- 30 a year are needed, six to each charging station.
- Job: a short level arm from a frame post. Four carry the guide rails of a moving bridge; two only tie an outer post to the frame.
- Datum: the post's outer face and the arm's axis.
- Post: 20 mm slotted profile, slot 6 mm, with a 5.5 mm hole through it at the arm's height for the key to the arm's end screw. The arm's height must be adjustable when the bridge is levelled.
- Guide rail: 20 mm wide, lies across the top, 10 mm above the axis, its centre line 33 mm out. It has a slot for M5 nuts underneath.
- On the left, an outer post's face stands 50 mm out.
- Drive brackets bolt to the arm's vertical side with M5 screws, between 26 and 45 mm out.
- Loads: 16 N down at 33 mm; belt pull of 24 N, 37 N when the motor stalls, level and square to the arm, 33 mm out and 33 mm above the axis.
- Dry room.

The arm needs a threaded end, a flat top and side slots for nuts. A 50 mm length of 20 x 20 V-slot profile, 6063-T6, gives the last two as bought. Its 4.2 mm core hole is the tapping size for M5, so both ends are tapped 11 mm deep. Only the left arms use the outer thread, but that way all six are one piece.

The end screw's head sits in the post's slot. Loosened, it lets the arm slide up or down for levelling. The belt's 37 N at 33 mm makes 1.2 N·m; over the 10 mm from axis to edge that is about 120 N in the screw, little for M5. As it acts 33 mm up, the same pull also twists the arm with 1.2 N·m, which friction at the clamped end has to hold.

A 5.5 mm hole runs vertically through the arm, 33 mm from the post, for the screw that pulls the rail down from below. The piece is anodised with its threads masked.

CAD program (CadQuery, mm):

```python
"""Stub. The origin is on the arm's axis, in the post's outer face; z runs outward along the arm, and x is up when it is fitted."""

import cadquery as cq

m5_clear = 5.5
m5_core = 4.2
profile, profile_r = 20, 1.5
slot_mouth, slot_w, slot_lip, slot_inside, slot_wall, slot_depth = 9.2, 6.2, 1.8, 11, 3.45, 6.25
core_thread_l = 11
half = profile / 2
frame_w = 400
stub_l = 50
y_rail_x = 233


def profile_corners():
    face = [(half, -slot_mouth / 2), (half - (slot_mouth - slot_w) / 2, -slot_w / 2), (half - slot_lip, -slot_w / 2), (half - slot_lip, -slot_inside / 2),
            (half - slot_wall, -slot_inside / 2), (half - slot_depth, -slot_inside / 2 + slot_depth - slot_wall)]
    face += [(u, -v) for u, v in face[::-1]] + [(half, half)]
    corners = []
    for _ in range(4):
        corners += face
        face = [(-v, u) for u, v in face]
    return corners


def profile_bar(length):
    return (
        cq.Workplane("XY")
        .polyline(profile_corners()).close()
        .extrude(length)
        .edges("(<X or >X) and (<Y or >Y)").fillet(profile_r)
        .faces(">Z").workplane(origin=(0, 0, 0)).hole(m5_core)
    )


cross_hole = (
    cq.Workplane("YZ", origin=(-half, 0, y_rail_x - frame_w / 2))
    .circle(m5_clear / 2)
    .extrude(profile)
)

result = (
    profile_bar(stub_l)
    .faces("<Z").workplane(origin=(0, 0, 0)).hole(5, core_thread_l)
    .faces(">Z").workplane(origin=(0, 0, 0)).hole(5, core_thread_l)
    .cut(cross_hole)
)
```
